On a gantry robot the drive belt runs above the carriage that it has to pull, and this part links the two. The 15 mm wide belt stands on edge, its lower edge 120 mm above the carriage's top, and a clamp presses its back against the part by four M4 screws, 15 mm either side of the middle at heights 115 and 140 mm; the carriage offers two M5 screws from below, which stand 10 mm out of its top, also 15 mm either side, 5 mm in front of the belt's back. Pulls reach 400 N in both directions, switches and cable clips on a fixed beam come to 12.5 mm from the belt's back, and 60 machines a year take one each. The switches are optical and limit the carriage's travel: this part trips them as it comes before them, and they are placed for edges 25 mm either side of its middle.

The pull acts along the belt, so I put the width of the part in that direction and keep it thin across. Flat 6061 bar, 50 x 10 mm, needs no milling on its faces; it is sawn 1 mm too long, and its foot is then milled square, to 146 mm.

The belt's middle is 127.5 mm above the carriage, so 400 N makes 51 N m at the foot. The bar sees about 13 MPa there, with the threaded holes taken off, and its top moves 0.04 mm, too little to soften the drive. Of the two M5 screws, the one farther from the edge on which the bar would tip takes about 1.2 kN, which a tightened M5 bears easily.

At 10 mm thick the bar passes switches and clips with 2.5 mm to spare, and the M5 screws still enter its end centrally, with 2.5 mm of metal on each side. They get 10 mm of thread. The clamp's M4 threads go right through. All holes are drilled in one jig, which sets their places, but it is the milled foot that stands the bar square on the carriage: a sawn end 1° out of square would lean it 2.2 mm to the front or back at the belt's middle.

CAD program (CadQuery, mm):

```python
"""Mast. x = 0 is its middle, and y = 0 the face on which the belt's back lies.
z counts from the floor under the machine: the carriage's top, on which the mast stands, is at 1530."""

import cadquery as cq

BOTH = (-1, 1)
PITCH = {2: 0.4, 2.5: 0.45, 3: 0.5, 4: 0.7, 5: 0.8, 6: 1, 8: 1.25, 12: 1.75}
PROFILE = (40, 80)
RAIL_Z = 1560
RAIL_SEAT = 1
BEAM_Z = RAIL_Z - RAIL_SEAT + PROFILE[1] / 2
BEAM_TOP = BEAM_Z + PROFILE[1] / 2
BLOCK_H = 30
BELT_W = 15
DRIVE_PLATE_T = 8
BELT_Z = BEAM_TOP + DRIVE_PLATE_T + 3
SADDLE_T = 10
SADDLE_Z = RAIL_Z - BLOCK_H - SADDLE_T
MAST_T = 10
MAST_HALF = 25
MAST_SCREW_X = 15
CLAMP_SCREW_Z = (BELT_Z - 5, BELT_Z + BELT_W + 5)


def tapped(body, plane, points, d, depth):
    """Thread to that depth, and its core hole two and a half pitches further."""
    pitch = PITCH[d]
    holes = body.copyWorkplane(plane).pushPoints(points)
    holes = holes.circle((d - pitch) / 2).cutBlind(depth + 2.5 * pitch)
    return holes.copyWorkplane(plane).pushPoints(points).circle(d / 2).cutBlind(depth)


foot = SADDLE_Z + SADDLE_T
foot_plane = cq.Workplane("XY", origin=(0, -MAST_T / 2, foot))
belt_plane = cq.Workplane("XZ")

mast = foot_plane.box(
    2 * MAST_HALF, MAST_T, CLAMP_SCREW_Z[1] + 6 - foot, centered=(True, True, False)
)
mast = tapped(mast, foot_plane, [(s * MAST_SCREW_X, 0) for s in BOTH], 5, 12)
mast = tapped(mast, belt_plane, [(s * MAST_SCREW_X, z) for s in BOTH for z in CLAMP_SCREW_Z], 4, MAST_T)

result = mast
```
